Seven of these side by side make the top of a small outdoor table, at a pitch of 57.75 mm, with gaps of 3 to 6 mm so that rain drains and the pieces can swell. Measured from its middle, each one is held from below by battens centred at 0 and 170 mm either way, the outer ones reaching to 190 mm; at each batten two 3.5 mm screws, 28.9 mm apart, stand 7 mm out towards it, and nothing may show on top. Rails under the outer battens, 338 mm apart inside, carry it, and at worst 400 N stands on its middle; it may reach 200 mm from the middle, and we need 140,000 a year.

Acacia suits rain and bare hands, and a plain rectangle can be cross-cut from moulded strip with almost no waste. A width of 53.5 mm leaves 4.25 mm between neighbours. A length of 400 mm covers the battens with 10 mm to spare at each end and makes the seven-piece top square.

Thickness follows from the load: 400 × 338 / 4 = 33,800 N mm on a 10 mm section, less two screw holes, gives 44 MPa, about half of acacia's breaking stress. It also leaves 3 mm of wood over the screw points.

The six pilot holes are 2.5 mm in diameter and only 4 mm deep, so the last 3 mm of each screw cuts its own way and holds too. All edges round the top and bottom faces are eased by 1.5 mm.

The model, in CadQuery:

```python
"""Slat, modelled upside down: its top face lies on z = 0, and the battens and their screws meet it at z = SLAT_T."""

import cadquery as cq

TOP = 400
SLATS, SLAT_W, SLAT_T, SLAT_EASE = 7, 53.5, 10, 1.5
SLAT_PITCH = (TOP - SLAT_W) / (SLATS - 1)
BATTEN_T = 12
SIDE_BATTEN_Y = 170  # its middle
SCREW_PITCH = SLAT_PITCH / 2  # two screws to a slat in each batten
SLAT_SCREW = (3.5, 16)
SMALL_PILOT = 2.5
SLAT_BITE = 3  # a slat screw's point goes this far past its pilot hole, so that it holds too
SLAT_SINK = 3
SLAT_PILOT_DEPTH = SLAT_SINK + SLAT_SCREW[1] - BATTEN_T - SLAT_BITE
SCREW_ROWS = (-SIDE_BATTEN_Y, 0, SIDE_BATTEN_Y)

slat = (
    cq.Workplane("XY")
    .box(TOP, SLAT_W, SLAT_T, centered=(True, True, False))
    .edges("#Z")
    .fillet(SLAT_EASE)
    .faces(">Z")
    .workplane()
    .pushPoints([(row, way * SCREW_PITCH / 2) for row in SCREW_ROWS for way in (-1, 1)])
    .hole(SMALL_PILOT, SLAT_PILOT_DEPTH)
)

result = slat
```
